This is the propeller blade for the two clockwise rotors (seen from above) of a 410 g quadcopter. Each rotor has two, so 240,000 a year.

A blade hangs on its own screw, 5.2 mm from the rotor's axis, with its twin opposite. It must swing freely, so that both can be laid side by side for the bag. The screw has a 3 mm shoulder, 4.35 mm long, standing on the motor's face, and a head 5.6 mm across and 1.2 mm high. The motor is 20.2 mm across, and its top lies 0.5 mm under the blade's seat. The aircraft's body comes within 93 mm of the rotor's axis.

Each blade lifts 0.5 N in hover at 4,600 rpm and 1.2 N at 7,000 rpm. Hover power decides flight time, so use the room. Fingers will get near it.

Hover power falls as the disc grows, so the tip goes out to 91 mm from the rotor's axis, just inside the body's 93.

I mould it in nylon with 30% glass. The blade has to be thin and stiff, and the twist comes free in a mould. The chord is widest near the root, about 21 mm at 21 mm from the pivot, where the pitch is 28 degrees. It falls to about 14 degrees near the tip, because the air meets a faster section at a flatter angle. Thickness runs from 2.4 mm at the root to about 1 mm. Edges stay at least 0.8 mm high along the rotor's axis. Square to its skin the steep trailing edge is thinner, about 0.65 mm, which still fills and is blunter to fingers than a feathered one.

The root is 9.4 mm wide, which leaves 1 mm to the twin. It is 5.4 mm high with the head sunk 1.2 mm, so the shoulder leaves 0.15 mm of end play and the blade swings.

At 7,000 rpm a blade of about 2.4 g, with its centre of mass 36 mm from the rotor's axis, pulls some 46 N. Over roughly 20 mm² where the blade leaves its root that is 2.3 MPa. The lift, 1.2 N about 50 mm farther out, adds some 10 MPa of bending there.

CAD program (CadQuery, mm):

```python
"""Blade A. The origin lies on its screw's axis at the blade's seat, 5.2 mm from the rotor's axis; x points to the tip."""

import math
import cadquery as cq

ROOT_D = 9.4
ROOT_HIGH = 5.4
ROOT_RING = (8.6, 0.3)
SHOULDER_D = 3
SCREW_HEAD = (5.6, 1.2)
BLADE = [(1, 3.7, 3.3, -2.4, 2.3, 2.4), (6, 5.8, 4.1, -3.5, 1.2, 2.2), (11, 8.1, 5, -5.9, 0.2, 1.9), (16, 9.9, 5.6, -7.9, -2.9, 1.7), (21, 10.1, 5.7, -8.6, -4.1, 1.6),
         (28, 9.7, 5.4, -8.2, -3.6, 1.5), (38, 9.3, 5, -7.2, -2.6, 1.4), (50, 8.8, 4.6, -6, -1.4, 1.3), (62, 8.1, 4.2, -4.8, -0.3, 1.2), (72, 7.3, 3.9, -3.9, 0.6, 1.1),
         (78, 6.2, 3.6, -3.8, 0.9, 1), (82.5, 3.6, 2.9, -4.2, 1, 1), (86, -1.4, 1.8, -4.7, 1.1, 0.9)]
BLADE_EDGE = 0.8  # blunt edges


def slope(angle):
    return math.tan(math.radians(angle))


def outline(corners, z, inset=0.0):
    """A closed wire at height z through anticlockwise convex corners, each with its radius, moved inward by inset."""
    points, ends = [cq.Vector(x, y, z) for x, y, _ in corners], []
    for k, (p, c) in enumerate(zip(points, corners)):
        a, b = (p - points[k - 1]).normalized(), (points[(k + 1) % len(points)] - p).normalized()
        turn = a.getAngle(b)
        p = p + cq.Vector(-a.y - b.y, a.x + b.x, 0) * (inset / (1 + a.dot(b)))
        r = c[2] - inset
        reach = r * math.tan(turn / 2)
        ends.append((p - a * reach, p + (b - a).normalized() * (r / math.cos(turn / 2) - r), p + b * reach))
    edges = []
    for (start, middle, end), after in zip(ends, ends[1:] + ends[:1]):
        edges.append(cq.Edge.makeThreePointArc(start, middle, end))
        if (after[0] - end).Length > 1e-6:
            edges.append(cq.Edge.makeLine(end, after[0]))
    return cq.Wire.assembleEdges(edges)


def stack(corners, *levels):
    """A solid with straight sides through levels (height, inset)."""
    return cq.Workplane(obj=cq.Solid.makeLoft([outline(corners, z, inset) for z, inset in levels], True))


def pin(d, a, b, angle, at=(0, 0)):
    """A round boss or core pin, d across at a, which narrows toward b."""
    cone = cq.Solid.makeCone(d / 2, d / 2 - (b - a) * slope(angle), b - a, cq.Vector(*at, a), cq.Vector(0, 0, 1))
    return cq.Workplane(obj=cone)


def camber(row, lift, edge):
    """Three points of an arc across the blade from its leading to its trailing edge."""
    _, lead_y, lead_z, trail_y, trail_z, _ = row
    middle = ((lead_y + trail_y) / 2, (lead_z + trail_z) / 2 + 0.055 * (lead_y - trail_y) + lift)
    return (lead_y, lead_z + edge), middle, (trail_y, trail_z + edge)


def blade_section(row):
    lift, edge = row[-1] / 2, max(BLADE_EDGE, row[-1] - 0.7) / 2
    top, bottom = camber(row, lift, edge), camber(row, -lift, -edge)
    return (
        cq.Workplane("YZ", origin=(row[0], 0, 0))
        .moveTo(*top[0])
        .threePointArc(top[1], top[2])
        .lineTo(*bottom[2])
        .threePointArc(bottom[1], bottom[0])
        .close()
        .val()
    )


def make_blade_b():
    """Turns anticlockwise, seen from above."""
    r, top = ROOT_D / 2, ROOT_HIGH - ROOT_RING[1]
    root = [(-r, -r, r), (2.4, -r, 4), (7.6, -0.4, 2), (7.6, 2.6, 2), (2.4, r, 4), (-r, r, r)]
    return (
        cq.Workplane(obj=cq.Solid.makeLoft([blade_section(row) for row in BLADE]))
        .union(stack(root, (0, 0.1), (ROOT_HIGH / 2, 0), (top - 0.2, 0.1), (top, 0.3)))
        .union(pin(ROOT_RING[0], top, ROOT_HIGH, 30))
        .copyWorkplane(cq.Workplane("XY", origin=(0, 0, ROOT_HIGH)))
        .pushPoints([(0, 0)])
        .cboreHole(SHOULDER_D + 0.16, SCREW_HEAD[0] + 0.6, SCREW_HEAD[1])
        .cut(pin(2.4, 0, 2.6, 2, (4.4, 0.8)))  # cores the root out
    )


result = make_blade_b().mirror("XZ")
```
